A toy-sized gearmotor has to stand upright on the deck of a robot car and carry a wheel.

- The deck is 2.5 mm acrylic. Two M3 x 10 screws come up through it, 8 mm apart along the car.
- The gearbox has a flat vertical face with two M3 through-holes, one above the other, 17.5 mm apart. Their midpoint is 12 mm above the deck and midway between the deck screws. The face stands 2.5 mm outboard of the line through the deck screws.
- The next deck is 40 mm above.
- The wheel pushes up with as much as 45 N, 40 mm out from the gearbox face, and can be stalled at 0.08 N m.
- Students take the joint apart and remake it about 20 times.
- Dry indoor and playground use.
- 20,000 a year.

Repeated rebuilding decides the material: the threads should be in metal. A plain block of 6061 aluminium, 14 x 24 x 5 mm, is sawn from flat bar. Its foot is faced and tapped, and two cross holes are drilled. It needs no bend and no mould.

The wheel's moment about the screw line is 45 x 42.5 = 1,910 N mm. The screws stand 2.5 mm from the foot's edge, so each pulls about (1,910 / 2.5 + 45) / 2 = 400 N, which M3 in aluminium holds easily. At the lower cross hole 10.8 mm of width remains, less the two threads, and the bending stress is about 46 MPa.

The cross holes are 3.2 mm, at 3.25 and 20.75 mm above the foot. The lower one passes between the two tapped holes and leaves 0.9 mm to each thread. The threads are 8.5 mm deep, and a 10 mm screw through the 2.5 mm deck enters them by 7.5 mm.

The part in FreeCAD (millimetres):

```python
"""Motor bracket. Stands on z = 0; the gearbox lies on its face at +x."""

import FreeCAD as App
import Part
from FreeCAD import Vector

AXLE_RISE = 12  # axle above the lower deck
M3_HOLE = 3.2
MOUNT_PITCH = 17.5
BRACKET, BRACKET_PITCH = (14, 24, 5), 8  # along the car, high, thick
BRACKET_THREAD = 8.5

length, height, thick = BRACKET
bracket = Part.makeBox(thick, length, height, Vector(-thick / 2, -length / 2, 0))

holes = []
for side in (-1, 1):
    mount = Vector(-thick / 2, 0, AXLE_RISE + side * MOUNT_PITCH / 2)
    holes.append(Part.makeCylinder(M3_HOLE / 2, thick, mount, Vector(1, 0, 0)))
bracket = bracket.cut(holes)

for side in (-1, 1):
    foot = Vector(0, side * BRACKET_PITCH / 2, 0)
    bracket = bracket.cut(Part.makeCylinder(1.5, BRACKET_THREAD, foot))  # M3
    bracket = bracket.cut(Part.makeCylinder(1.25, BRACKET_THREAD + 1.5, foot))

result = bracket
Part.show(result)
```
